- Within a robot's wrist, this shaft takes torque from a belt pulley to a mitre gear, while a separate 15 mm shaft turns inside it.
- Datum: the gear pair's apex, z = 0, with z toward the belt.
- Gear: z = 26 to 48, pushed on from the belt end.
- Two ball bearings, 25 mm bore and 12 mm wide, begin at z = 48 and 110. An oil seal for 25 mm runs at z = 102 to 109.
- Pulley: 25 mm bore, z = 123 to 143. A bearing of 25 mm bore, 9 mm wide, for the inner shaft's pulley ends at z = 154.
- An oil seal of 15 x 28 x 7 mm must sit between the two shafts, at z = 15 to 22.
- Gear and pulley take keys of 6 x 4 x 16 mm.
- 30 Nm peak, 3,220 rpm, oil on the gear side.
- 200 each year.

The order of fitting shapes the outside. The gear has to pass every other seat, so its own seat is 26 mm and the bearing seats are 25.01 mm. Between the bearings the shaft drops to 24.9 mm, so that the bearing next to the gear doesn't scrape the seal's track on its way in. At 4.2 m/s that track is induction hardened and ground.

The shaft is turned from 42CrMo4. A 17 mm bore gives the inner shaft 1 mm of air a side. Torsion in the plain section is 30,000 / 2,370 = 13 MPa, and 2 mm of wall remains under the pulley's key.

At the gear end a head of 34 mm stops the gear. It also holds the pocket for the seal between the shafts, bored to 28 H8, which is 28.00 to 28.03 mm. A ball bearing's fit, 27.98 mm, would be 0.02 mm too small for the seal. The pulley end runs on to z = 154 to carry the last bearing.

The model, in build123d:

```python
"""A6 hollow shaft."""

import math
from typing import NamedTuple
from build123d import *

SNUG, RING_FIT = 0.012, 0.02  # of a shaft in a bearing, k5; of a bearing in its seat, N7
LEAD = 0.5  # lead-in chamfer
ENTRY = 1.5  # lead-in of the shafts and sockets that meet out of sight
PITCH = {3: 0.5, 4: 0.7, 5: 0.8, 6: 1, 8: 1.25, 10: 1.5, 12: 1.75, 16: 2, 20: 2.5}


def outer_seat(bearing):
    return bearing[1] - RING_FIT


WRIST_W = 18
RIM_T = 2
TUBES = {"A4": (60.325, 4.5, 60, -40, 1058), "A5": (34.925, 5.7, 34, -72, 1110)}  # cold-drawn, bore within 0.15: stock, wall, ground seat, from, to
SPLINE_M = 0.8
B6905 = (25, 42, 9)
APEX5 = 1244
MITRE_FRONT = 26
MITRE_BACK = 48
SHAFT_D = 25
SHAFT_BORE = 17
GEAR_SEAT = 26
SEAL_TRACK = 24.9
CARTRIDGE_END = 122
INNER_BELT, OUTER_BELT = 123, 144  # distances of the wrist's pulleys from the middle
B6005 = (25, 47, 12)
B6902 = (15, 28, 7)
CORE_SEAL = (15, 28, 7)  # between the two shafts


class Cut(NamedTuple):
    """face: a ring from inner to d, cleared to depth above the plane; flat: the same for a rectangle d; back: a ring under a wall;
    seat: a bore with a lead-in, from a hole of inner; bore: the same without a lead-in; pocket: without a fit; drill, sink (flat bottom), cone (countersink), ream, tap: holes;
    slot: d is its length and width. A hole's mouth is the diameter of its countersink."""
    kind: str
    plane: Plane
    d: float | tuple
    depth: float
    spots: list = [(0, 0)]
    inner: float = 0
    through: bool = False
    fine: float = 0  # the pitch of a fine thread
    mouth: float = 0

    @property
    def pitch(self):
        return self.fine or PITCH[self.d]

    @property
    def tap_room(self):
        """How much deeper than its thread a blind hole is drilled."""
        return 2.5 * self.pitch


def revolved(points):
    """A solid about z from an outline of (radius, z)."""
    return Solid.revolve(Face(Wire.make_polygon([(r, 0, z) for r, z in points])), 360, Axis.Z)


def cutter(cut):
    """The room that one spot of a cut takes out."""
    if cut.kind == "flat":
        return Solid.make_box(*cut.d, cut.depth, Plane((-cut.d[0] / 2, -cut.d[1] / 2, 0)))
    if cut.kind == "slot":
        with BuildPart() as slot:
            with BuildSketch(Plane.XY.offset(1)):
                SlotOverall(*cut.d)
            extrude(amount=-cut.depth - 1)
        return slot.part.solid()
    r, low = cut.d / 2, -cut.depth
    if cut.kind in ("face", "back"):
        return revolved([(cut.inner / 2, 0), (r, 0), (r, cut.depth), (cut.inner / 2, cut.depth)])
    if cut.kind == "seat":
        return revolved([(0, low), (r, low), (r, -LEAD), (r + 2 * LEAD, LEAD), (0, LEAD)])
    if cut.kind == "cone":
        return revolved([(0, -r), (r + LEAD, LEAD), (0, LEAD)])
    if cut.kind == "tap" and not cut.through:
        core, end = r - cut.pitch / 2, low - cut.tap_room
        return revolved([(0, end), (core, end), (core, low), (r, low), (r, 1), (0, 1)])
    if cut.mouth:
        return revolved([(0, low), (r, low), (r, r - cut.mouth / 2), (cut.mouth / 2 + 1, 1), (0, 1)])
    return revolved([(0, low), (r, low), (r, 1), (0, 1)])


def places(cut, lift=0.0):
    return [cut.plane.location * Pos(x, y, lift) for x, y in cut.spots]


def machine(cuts):
    """Takes the machined features out of the part that is being built."""
    rooms = []
    for cut in cuts.values():
        room = cutter(cut)
        rooms += [room.moved(place) for place in places(cut)]
    add(rooms, mode=Mode.SUBTRACT)


def turn(points, plane=Plane.XY, mode=Mode.ADD, rounds={}):
    """Revolves an outline of (radius, z) about the plane's z; rounds gives radii at numbered corners."""
    section = Plane(plane.origin, plane.x_dir, -plane.y_dir)
    revolve(section * outline(points, rounds), Axis(plane.origin, plane.z_dir), mode=mode)


def outline(points, rounds={}):
    with BuildSketch() as sketch:
        Polygon(*points, align=None)
        for k, radius in rounds.items():
            fillet(sketch.vertices().sort_by_distance(points[k])[0], radius)
    return sketch.sketch


def eased(points, size=LEAD):
    """The outline with a chamfer on each outside square corner."""
    way = math.copysign(1, sum(a[0] * b[1] - b[0] * a[1] for a, b in zip(points, points[1:] + points[:1])))
    out = []
    for a, p, b in zip(points[-1:] + points, points, points[1:] + points[:1]):
        u, v = Vector(a) - Vector(p), Vector(b) - Vector(p)
        if p[0] and abs(u.dot(v)) < 1e-6 and way * v.cross(u).Z > 0 and min(u.length, v.length) > 2.2 * size:
            out += [tuple(Vector(p) + w.normalized() * size)[:2] for w in (u, v)]
        else:
            out.append(p)
    return out


def key_seat(d, z, key):
    """A closed P9 seat for a parallel key (width, height, length, depth in the shaft) on the +x side of a shaft."""
    return Cut("slot", Plane((d / 2, 0, z), (0, 0, 1), (1, 0, 0)), (key[2], key[0] - 0.02), key[3])


LOW_KEY = (6, 4, 16, 2)


def lathed(profile, cuts={}):
    with BuildPart() as piece:
        turn(profile)
        if cuts:
            machine(cuts)
    return piece.part


def spline_tip(d):
    return d - 0.2 * SPLINE_M


CUP_DEEP = B6905[2] + 1
PULLEY_L = WRIST_W + RIM_T
GEAR_KEY_Z, GEAR_STEP = (MITRE_FRONT + MITRE_BACK) / 2, MITRE_BACK - LEAD
TRACK = (MITRE_BACK + B6005[2] + 1, CARTRIDGE_END - B6005[2] - LEAD)  # from, to
A5_SPLINE = (APEX5 - TUBES["A5"][4] - 2, OUTER_BELT + PULLEY_L)  # from, to


def gear_shaft(belt, rings=0, more=0, splined=False):
    """Outline and key seats of a shaft whose pulley begins at belt, and that runs on by more. With rings it is hollow, and its head holds that many: the seal, and a bearing behind it."""
    end, r, neck = belt + PULLEY_L + more, (SHAFT_D + SNUG) / 2, MITRE_FRONT - 3
    if rings:
        top = neck - 1 - rings * B6902[2]
        bore = (CORE_SEAL[1] if rings == 1 else outer_seat(B6902)) / 2  # H8 for the seal alone; with a bearing, the bearing's fit
        head = [(SHAFT_BORE / 2, end), (SHAFT_BORE / 2, neck), (11, neck), (11, neck - 1), (bore, neck - 1), (bore, top), (17, top), (17, MITRE_FRONT)]
    else:
        head = [(0, end), (0, neck), (16, neck), (16, MITRE_FRONT)]
    seats = [(GEAR_SEAT / 2, MITRE_FRONT), (GEAR_SEAT / 2, GEAR_STEP), (r, GEAR_STEP), (r, TRACK[0]), *((SEAL_TRACK / 2, z) for z in TRACK), (r, TRACK[1])]
    tip, cuts = spline_tip(SHAFT_D) / 2 if splined else r, {"gear key seat": key_seat(GEAR_SEAT, GEAR_KEY_Z, LOW_KEY)}
    if splined:
        seats += [(r, A5_SPLINE[0]), (tip, A5_SPLINE[0])]
    else:
        cuts["pulley key seat"] = key_seat(SHAFT_D, belt + PULLEY_L / 2, LOW_KEY)
    return eased([*head, *seats, (tip, end - ENTRY), (tip - ENTRY, end)]), cuts


SHAFT_SHAPES = {"A5 input shaft": (OUTER_BELT, 2, 0, True), "Long gear shaft": (OUTER_BELT,), "Short gear shaft": (INNER_BELT,), "A6 hollow shaft": (INNER_BELT, 1, CUP_DEEP + 1)}

result = lathed(*gear_shaft(*SHAFT_SHAPES['A6 hollow shaft']))
```
